This is the right wall of an open chip trough in which an endless belt runs out above and back below. Coolant must drain out through it; chips must stay in.

Datum: the tail axle's centre, y along the trough, z up.
- Outer face 286 mm from the belt's middle. The wall ends at y 2,880, butted to the next wall.
- Axle 16 mm. A half-round end cover of 60 mm outer radius closes the tail; the floor's underside is at z −60.
- Rails and guide strips on the inside leave z −37 to +17 free. Ties of 16 mm meet the wall at z 0, y 250, 1,100, 1,950 and 2,800.
- Chips must not fall on the chain, within 34 mm of the outer face. The belt's edge passes there, up to z 52. The opening stays at least 440 mm wide.
- A lifting lug, y 1,225 to 1,315, z 32 to 40, pulls up with 1,700 N, 28 mm outside the wall.
- 20 L/min of coolant. Slots in the floor drain what stands too low for the wall's. 200 a year.

One piece of 3 mm S235, laser cut and folded once, makes both the wall and the roof over the chain. The wall is 120 mm high. The top flange is 54 mm wide: it laps the chain's zone by 20 mm and leaves 464 mm open. Its underside, at z 57, clears the belt's edge by 5 mm.

The tail is cut to a 60 mm half round for the cover, with a relief where the fold begins. The axle's hole is 16.3 mm.

Coolant leaves by four fields of 17 upright slots, 3 × 36 mm. They lie at z −30 to +6, between the rails, and miss the ties. Their 7,200 mm² pass 20 L/min at under 50 mm/s.

At the lug, the moment of 1,700 × 28 N mm splits above and below it: 23,800 / 135 = 176 MPa over its 90 mm, under yield. The butt end stays square for welding; the other outer edges are broken.

The model, in build123d:

```python
"""Right trough side."""

import math
from build123d import *

T = 3  # sheet thickness
SHEET_BREAK = 0.4  # ground on the open cut edges of pieces that are too large to tumble
TROUGH_H = 120
TROUGH_L = 2880
FLANGE_W = 54
DRAIN_YS, DRAIN_SLOTS, DRAIN_PITCH, DRAIN_SLOT, DRAIN_DROP = (450, 750, 1600, 2400), 17, 9, (36, 3), 12  # slotted fields keep the chips in the trough
AXLE_D = 16
AXLE_HOLE_PLAY = 0.15
CUT = Mode.SUBTRACT


def outline(corners):
    """A face through corners (u, v) or (u, v, radius)."""
    points, ends, edges = [Vector(*c[:2]) for c in corners], [], []
    for k, corner in enumerate(corners):
        p, r = points[k], corner[2] if len(corner) > 2 else 0
        back, on = (points[k - 1] - p).normalized(), (points[(k + 1) % len(points)] - p).normalized()
        half = math.radians(back.get_angle(on)) / 2
        ends.append((p + back * r / math.tan(half), p + on * r / math.tan(half)))
        if r:
            edges.append(Edge.make_three_point_arc(ends[-1][0], p + (back + on).normalized() * (r / math.sin(half) - r), ends[-1][1]))
    edges += [Edge.make_line(a[1], b[0]) for a, b in zip(ends, ends[1:] + ends[:1]) if (a[1] - b[0]).length > 1e-6]
    face = Face(Wire(edges))
    return face if face.normal_at().Z > 0 else -face


def folded(path, t, radii=None):
    """The section of a bent strip: one face follows path, the metal lies t to its left (right, if negative). radii: inside, one a bend; one thickness if left out."""
    points = [Vector(*p) for p in path]
    ways = [(b - a).normalized() for a, b in zip(points, points[1:])]
    near, far = [], []
    for p, a, b, r in zip(points, ways[:1] + ways, ways + ways[-1:], [0, *(radii or [abs(t)] * (len(path) - 2)), 0]):
        q = p + Vector(-a.Y - b.Y, a.X + b.X) * (t / (1 + a.dot(b)))
        outside = a.cross(b).Z * t > 0
        near.append((p.X, p.Y, r and r + abs(t) * outside))
        far.append((q.X, q.Y, r and r + abs(t) * (not outside)))
    return outline(near + far[::-1])


def outline_edges(sheet):
    """The edges round both sides of a flat or folded sheet, without those of its holes."""
    meeting = {}
    for face in sheet.faces():
        for edge in face.edges():
            meeting.setdefault(edge, []).append(face)
    sides, edges = list(sheet.faces().sort_by(SortBy.AREA)[-2:]), []
    for face in sides:
        for edge in face.outer_wire().edges():
            other = next(f for f in meeting[edge] if not f.is_same(face))
            if other.normal_at(edge @ 0.5).dot(face.normal_at(edge @ 0.5)) < 0.5:
                edges.append(edge)
            elif other not in sides:
                sides.append(other)
    return edges


def trough_side(axle_hole):
    """The right-hand form; origin on the tail axle, in the outer face."""
    with BuildPart() as side:
        with BuildSketch(Plane.XZ):
            add(folded([(0, -TROUGH_H / 2), (0, TROUGH_H / 2), (-FLANGE_W, TROUGH_H / 2)], T))
        extrude(amount=-TROUGH_L)
        with BuildSketch(Plane.YZ):  # round tail, with a relief beside the fold
            Circle(TROUGH_H / 2)
            Rectangle(TROUGH_H, TROUGH_H, align=(Align.MIN, Align.CENTER), mode=CUT)
            with Locations((0, TROUGH_H / 2)):
                Rectangle(2 * T, 5 * T, mode=CUT)
        extrude(amount=-T)
        with BuildSketch(Plane.YZ):
            add(axle_hole)
            with Locations([(y, -DRAIN_DROP) for y in DRAIN_YS]):
                with GridLocations(DRAIN_PITCH, 0, DRAIN_SLOTS, 1):
                    SlotOverall(*DRAIN_SLOT, rotation=90)
        extrude(amount=-T, mode=CUT)
    return side.part


def right_trough_side_blank():
    with BuildSketch() as hole:
        Circle(AXLE_D / 2 + AXLE_HOLE_PLAY)
    return trough_side(hole.sketch)


blank = right_trough_side_blank()
seam = TROUGH_L

with BuildPart() as sheet:
    add(blank)
    chamfer([edge for edge in outline_edges(sheet.part) if abs((edge @ 0.5).Y - seam) > SHEET_BREAK], SHEET_BREAK)

result = sheet.part
```
